- Closes the bearing in the end of a robot's levelling rod and keeps its outer ring in place. This part swings with the rod; the pin inside doesn't.
- Datum: the eye's face, about Ø103, with four M6 threads on an 86 mm circle.
- Bearing: outer ring Ø72, lying 2.8 mm below the face.
- Inside, on the pin: a washer of Ø38 reaching 2.2 mm above the face, and on it an M12 cap screw, head Ø18, reaching 14.2 mm.
- Sideways pull on the outer ring: under 1 kN.
- It rides on a moving link, in dust, in plain view.
- Annual need: 600.

The tall screw head in the middle sets the form: a thin flange that rises to a dome only where the head needs it. I turn it from 6061, which keeps it light, and paint it.

The flange is 102 mm across, just inside the eye, and 10 mm thick. The M6 heads are sunk 6 mm, with 4 mm left under them. A spigot reaches 2.8 mm into the bore and bears on the outer ring with a rim 4 mm wide. Its 71.92 mm diameter centres the cap.

Inside, a hollow up to 7 mm clears the washer. A pocket of 30 mm diameter goes on to 16 mm, which leaves 1.8 mm over the screw's head. Outside, the dome stands 9 mm above the flange with a 45° flank, so 3 mm of metal closes the pocket.

The part in FreeCAD (millimetres):

```python
"""Rod cap."""

import math
import FreeCAD as App
import Part
from FreeCAD import Vector

LEAD = 0.6
SLIP = 0.04
CLEAR = {3: 3.4, 4: 4.5, 5: 5.5, 6: 6.6, 8: 9, 10: 11, 12: 13.5, 16: 17.5, 20: 22}


def polar(r, angle, centre=(0, 0)):
    return centre[0] + r * math.cos(math.radians(angle)), centre[1] + r * math.sin(math.radians(angle))


def circle_of(count, d, start=0, centre=(0, 0)):
    return [polar(d / 2, start + 360 * k / count, centre) for k in range(count)]


CENTRE = [(0, 0)]
CAP_ROOM = 7  # height of the hollow over the washer
ROD_EYE = {"width": 40, "pin": 30}
RIGID_EYE = {"bearing": (ROD_EYE["pin"], 72, 30.2), "lip": 7, "cap": 102, "screws": circle_of(4, 86, 45)}  # 3306
CAP_DOME = {"height": 9, "d": 30, "room": 16}  # dome and pocket over the head of the M12 screw


def turned(*profile):
    """A solid of revolution about Z from (radius, z) corners."""
    points = [Vector(r, 0, z) for r, z in profile]
    face = Part.Face(Part.makePolygon(points + points[:1]))
    return face.revolve(Vector(0, 0, 0), Vector(0, 0, 1), 360)


def drill(shape, z, points, d, depth):
    """Holes from height z down."""
    return shape.cut([Part.makeCylinder(d / 2, depth, Vector(x, y, z - depth)) for x, y in points])


def bearing_cap(outside, bore, spigot, screws, t=10, room=4, crown=0):
    """Its flange stands on z = 0, its spigot bears on the outer ring; M6 heads are sunk."""
    r = (bore - 2 * SLIP) / 2
    cap = turned(
        (0, room), (r - 4, room), (r - 4, -spigot), (r - LEAD, -spigot), (r, LEAD - spigot), (r, 0),
        (outside / 2, 0), (outside / 2, t - 1), (outside / 2 - 1, t),
        (r - 2, t), (r - 2 - crown, t + crown), (0, t + crown),
    )
    cap = drill(cap, t, screws, CLEAR[6], t)
    return drill(cap, t, screws, 11, t - 4)


e = RIGID_EYE
width = ROD_EYE["width"]

cap = bearing_cap(e["cap"], e["bearing"][1], width - e["lip"] - e["bearing"][2], e["screws"], room=CAP_ROOM, crown=CAP_DOME["height"])
cap = drill(cap, CAP_DOME["room"], CENTRE, CAP_DOME["d"], CAP_DOME["room"])

result = cap.removeSplitter()
Part.show(result)
```
